Two of these carry the score bar of a tabletop foosball game above a flat cover, one at each end, and stop the slider that runs on the bar. Take the cover's surface and the axis of a 4 mm hole in it as datums. The cover is 4 mm thick; its edges lie 9.5 and 14.4 mm from the axis, across the bar. The bar is 9.5 mm wide and 2.5 mm thick, with its top 6 mm up. It has a 4.1 mm hole on the same axis and ends 4 mm beyond it. The slider's frame, at 6 to 7.5 mm up, must be stopped 6 mm before the axis, where a finger can push it with 10 N. Indoors; 200,000 a year.

One peg can hold both neighbours, since the holes in bar and cover share an axis. The support is an ABS cap, 12 x 14.5 mm and 9 mm high, with a peg that runs down through the bar and to the underside of the cover. The peg is 4 mm at its root and tapers slightly, which gives draft and room for cement.

The cap is hollow below and open towards the bar. Its pocket is 10.1 mm wide, and the upper edge of its mouth sits on the bar's top face, 6 mm up. The wall above that edge stops the slider.

A 10 N push at 7.5 mm height bends the peg at the cover with about 13 MPa (75 N mm / 5.6 mm³), even if the foot gives no help. The crown is slightly arched, with rounded edges.

CAD program (CadQuery, mm):

```python
"""Bar support."""

import cadquery as cq

BOARD = 4
DRAFT, PIN_DRAFT = 1, 0.6
SUPPORT_L, SUPPORT_W, SUPPORT_H, SUPPORT_CROWN = 12, 14.5, 9, 1
PEG_D = 4
SCORE_WALL = 1.5
SUPPORT_CORE = 7
BAR_W = 9.5
BAR_TOP = 6


def support_hollow():
    """The room for the bar's end, open below and toward -x."""
    hollow = (
        cq.Workplane("XY")
        .center(-SCORE_WALL, 0)
        .rect(SUPPORT_L, BAR_W + 0.6)
        .extrude(BAR_TOP, taper=DRAFT)
    )
    outline = (
        cq.Sketch()
        .rect(SUPPORT_L - 2 * SCORE_WALL - 0.4, BAR_W)
        .vertices()
        .fillet(1)
    )
    core = (
        cq.Workplane("XY", origin=(0, 0, BAR_TOP))
        .placeSketch(outline)
        .extrude(SUPPORT_CORE - BAR_TOP, taper=DRAFT)
    )
    return hollow.union(core)


shoulder = (SUPPORT_W / 2, SUPPORT_H - SUPPORT_CROWN)
crown = (
    cq.Workplane("YZ")
    .moveTo(*shoulder)
    .threePointArc((0, SUPPORT_H), (-shoulder[0], shoulder[1]))
    .lineTo(-SUPPORT_W / 2, 0)
    .lineTo(SUPPORT_W / 2, 0)
    .close()
    .extrude(SUPPORT_L, both=True)
)

peg = (
    cq.Workplane("XY", origin=(0, 0, SUPPORT_CORE))
    .circle(PEG_D / 2)
    .extrude(-SUPPORT_CORE - BOARD, taper=PIN_DRAFT)
)

# round dimple over the peg
dimple = cq.Workplane("XY", origin=(0, 0, SUPPORT_H)).circle(2.5).extrude(-0.3)

support = (
    cq.Workplane("XY")
    .rect(SUPPORT_L, SUPPORT_W)
    .extrude(SUPPORT_H + 1, taper=DRAFT)
    .intersect(crown)
    .edges("not <Z")
    .fillet(0.8)
    .cut(support_hollow())
    .union(peg)
    .edges("<Z")
    .chamfer(0.4)
    .cut(dimple)
)

result = support
```
